The wheel unit of a tugger steers and springs on one upright shaft. Heights are above the floor, with the wheels at rest on it.

The shaft runs in two PTFE-lined bushes, 30 mm bore and 16 long, centred at 111 and 206. It turns 90° each way and slides 10 mm down and 16 up.

A 51106 thrust bearing, 30 mm bore, sits on it with its underside at 70 and brings up to 720 N of spring force down. Below, the unit hangs on a 15.92 mm cross pin at height 54, between bush faces 60.4 apart in a 74 mm cup. Nothing may hang below 36.

On top, an 8 mm plate seats at 224. It must not turn on the shaft, and an M8 screw with a 30 mm washer clamps it. The tyres can push 600 N sideways at floor level. Indoor dust; 150 a year.

Side load at the lower bush is the main case. With the wheels 10 mm down the lever is at most 121 mm, so 600 N gives up to 73 N m. On a 30 mm solid section that is 27 MPa. Plain C45 is strong enough, and it can be induction hardened where the bushes rub.

The shaft is turned in one piece with a 60 mm head. The head carries the thrust bearing on its top face and fits between the pin's bushes with 0.2 mm a side. A 16 mm hole is reamed through it.

The bearing's seat is 30.02 mm for a light press. Above it the shaft is ground to 29.96 to slide.

At the top a 26 mm spigot has two flats, 16 mm apart, that key the plate. It ends 1 mm below the plate's face, so the washer clamps the plate and not the shaft. The finish is blackening, which adds almost no thickness.

CAD program (build123d, mm):

```python
"""Main shaft."""

from build123d import *

def both(size, about=0):
    return (about - size, about + size)


THICK = 8
ROCK_Z = 54
ROCK_PIN = 16
SHAFT_D = 30
SHAFT_HEAD = 60
SHAFT_HEAD_Z = (38, 70)
SHAFT_SPIGOT = 26
SHAFT_FLATS = 16
RUN = 0.04
TIGHT = 0.02
LIMIT_Z = 224
CUT = Mode.SUBTRACT
ON = (Align.CENTER, Align.CENTER, Align.MIN)


def block(xs, ys, zs, mode=Mode.ADD):
    with Locations((sum(xs) / 2, sum(ys) / 2, sum(zs) / 2)):
        Box(abs(xs[1] - xs[0]), abs(ys[1] - ys[0]), abs(zs[1] - zs[0]), mode=mode)


def boss(d, zs, points=((0, 0),), plane=Plane.XY, mode=Mode.ADD):
    """Cylinders square to a plane, between two heights over it."""
    with Locations(*[plane.location * Pos(x, y, min(zs)) for x, y in points]):
        Cylinder(d / 2, abs(zs[1] - zs[0]), align=ON, mode=mode)


def bore(d, zs, points=((0, 0),), plane=Plane.XY):
    boss(d, zs, points, plane, CUT)


def outline(points, radius=0, corners=None):
    """A polygon; the corners listed (or all) are rounded."""
    with BuildSketch() as sketch:
        with BuildLine():
            Polyline(*points, close=True)
        make_face()
        if radius:
            fillet([sketch.vertices().sort_by_distance((*points[k], 0))[0] for k in corners or range(len(points))], radius)
    return sketch.sketch


def turned(profile):
    """Revolves a half section about z. Each corner is (diameter, z) or (diameter, z, chamfer)."""
    corners, points = [Vector(p[0] / 2, p[1]) for p in profile], []
    for k, p in enumerate(profile):
        near = (corners[k - 1], corners[(k + 1) % len(corners)])
        points += [corners[k] + (q - corners[k]).normalized() * p[2] for q in near] if len(p) > 2 else [corners[k]]
    revolve(Plane.XZ * outline([(p.X, p.Y) for p in points]), Axis.Z)


(foot, shoulder), d, top = SHAFT_HEAD_Z, SHAFT_D - RUN, LIMIT_Z + THICK - 1
with BuildPart() as shaft:
    turned([(0, foot), (SHAFT_HEAD, foot, 1), (SHAFT_HEAD, shoulder, 1), (SHAFT_D + TIGHT, shoulder), (SHAFT_D + TIGHT, shoulder + 4), (d, shoulder + 5), (d, LIMIT_Z, 1),
            (SHAFT_SPIGOT, LIMIT_Z), (SHAFT_SPIGOT, top, 0.5), (8, top), (8, top - 20), (0, top - 20)])
    for side in (-1, 1):  # flats that key the limit plate
        block(both(SHAFT_D), (side * SHAFT_FLATS / 2, side * SHAFT_D), (LIMIT_Z, top), CUT)
    bore(ROCK_PIN, both(SHAFT_HEAD), [(0, ROCK_Z)], Plane.YZ)

result = shaft.part
```
